- Job: a beam across the hull of a tracked robot. Three of them carry the track frames on both sides.
- Datum: the robot's centreline, on the beam's own axis.
- Hull sides: 3 mm steel sheets, outer faces 265 mm from the centreline. The beam passes through both and is welded to them.
- Ends: a steel block 50 x 50 x 12 mm is welded on each, its inner face 353 mm from the centreline. The track frame bolts to it.
- Two battery rails cross the beam 130 mm each side of the centreline, their undersides 20 mm above its axis.
- Load on each end in a laden turn: up to 2.4 kN upward at 135 mm outside the hull side, plus 320 N m from the track's side friction.
- Wet snow and road salt outside the hull, down to -25 °C.
- 60 a year.

The load bends the beam most where it leaves the hull: 2.4 kN x 0.135 m + 320 N m = about 640 N m. The rails ask for a flat top 20 mm above the axis, so a 40 mm square tube fits them without packing.

With a 3 mm wall its section modulus is about 4,900 mm³, which gives 130 MPa. S355 steel yields at 355 MPa, and it welds readily to the hull, the rails and the end blocks.

The tube is sawn from stock to 706 mm, the distance between the blocks. Each block stands 5 mm proud of it all round, which leaves a ledge for the weld. With the track frame's bolts in them, the blocks also keep most of the salt water out of the tube. It needs no holes, so sawing is the only work on it before welding, and it is powder-coated with the hull.

CAD program (CadQuery, mm):

```python
"""Cross tube."""

import cadquery as cq

SHEET = 3
PLATE = 5
TUBE = 40
TUBE_R = 4
TUBE_END_T = 12
TRACK_X = 400
BEAM_GAP = 60  # between the two side plates of a track
BEAM_X = TRACK_X - BEAM_GAP / 2 - PLATE


def rounded_bar(width, radius):
    length = 2 * (BEAM_X - TUBE_END_T)
    return cq.Workplane("XY").box(width, width, length).edges("|Z").fillet(radius)


tube = rounded_bar(TUBE, TUBE_R).cut(rounded_bar(TUBE - 2 * SHEET, TUBE_R - SHEET))

result = tube
```
